Two 13 kg traction batteries sit side by side in the middle of an ATV frame and must slide out sideways for service. Each is 168 mm wide and 258 mm long, but 164 mm wide and 254 mm long at its base, and is centred 84 mm from the vehicle's middle line. Seen from the tray's centre, two 30 mm wide crossbars carry it, 43 mm ahead and 123 mm behind. Frame posts leave 140 mm of room ahead and behind, between 85 and 115 mm from the middle line. Two 12 mm upright posts for a hold-down bar stand on the tray, on the middle line, 140 mm ahead and behind. 6 mm rubber strips cushion the battery ends. Steel angles screwed to the crossbars stop the batteries sideways and come off for service; they stand 166 mm from the middle line and can be set 4 mm either way. Bumps load it with about 800 N, water gets in, and five are made a year.

Because the batteries leave sideways, the tray has no side walls. Four upturned lips, 90 mm wide and 22 mm high, hold the battery ends. They stand 262 mm apart inside, so the 6 mm rubber strips are squeezed into 4 mm gaps. Over the lips the tray is 266 mm long and clears the frame posts by 7 mm at each end.

1.9 mm mild steel is enough, since the stiff battery cases bridge the two crossbars. The sheet is cut by laser, bent and welded down. Tabs 64 mm wide reach 155 mm out on the middle line and carry the hold-down posts.

Four 6.5 mm drain holes lie 80 mm ahead and behind the centre, clear of both crossbars. The tray is too large for the tumbler, so its edges are broken by hand with a file before it is bent.

The model, in CadQuery:

```python
"""Battery tray."""

import cadquery as cq

SIDES = (-1, 1)  # left, right
THIN = 1.9

BATTERY = (258, 168, 186)
BATTERY_Y = 84
HOLD_DOWN = 140
TRAY_HALF = 162
TRAY_LIP = BATTERY[0] / 2 + 2
TRAY_FLANGE, TRAY_DRAIN, TRAY_DRAINS = (22, 45), 6.5, [(e * 80, s * 50) for e in SIDES for s in SIDES]  # drains


def plate(length, width, radius):
    return cq.Workplane("XY").rect(length, width).extrude(THIN).edges("|Z").fillet(radius)


def folded(x, height, thickness, half_width, y):
    """A channel bent from sheet, open at the top."""
    inner, outer_radius = x - thickness, 2 * thickness
    return (
        cq.Workplane("XZ", origin=(0, y, 0))
        .moveTo(-x, height)
        .lineTo(-x, outer_radius)
        .tangentArcPoint((outer_radius, -outer_radius))
        .lineTo(x - outer_radius, 0)
        .tangentArcPoint((outer_radius, outer_radius))
        .lineTo(x, height)
        .lineTo(inner, height)
        .lineTo(inner, 2 * thickness)
        .tangentArcPoint((-thickness, -thickness))
        .lineTo(thickness - inner, thickness)
        .tangentArcPoint((-thickness, thickness))
        .lineTo(-inner, height)
        .close()
        .extrude(half_width, both=True)
    )


x, (height, half) = TRAY_LIP + THIN, TRAY_FLANGE
part = plate(2 * (x - 8), 2 * TRAY_HALF, 10)
for s in SIDES:
    part = part.union(folded(x, height, THIN, half, s * BATTERY_Y))
part = part.union(plate(2 * (HOLD_DOWN + 15), 64, 10))

drains = cq.Workplane("XY").pushPoints(TRAY_DRAINS).circle(TRAY_DRAIN / 2).extrude(THIN, both=True)
result = part.cut(drains)
```
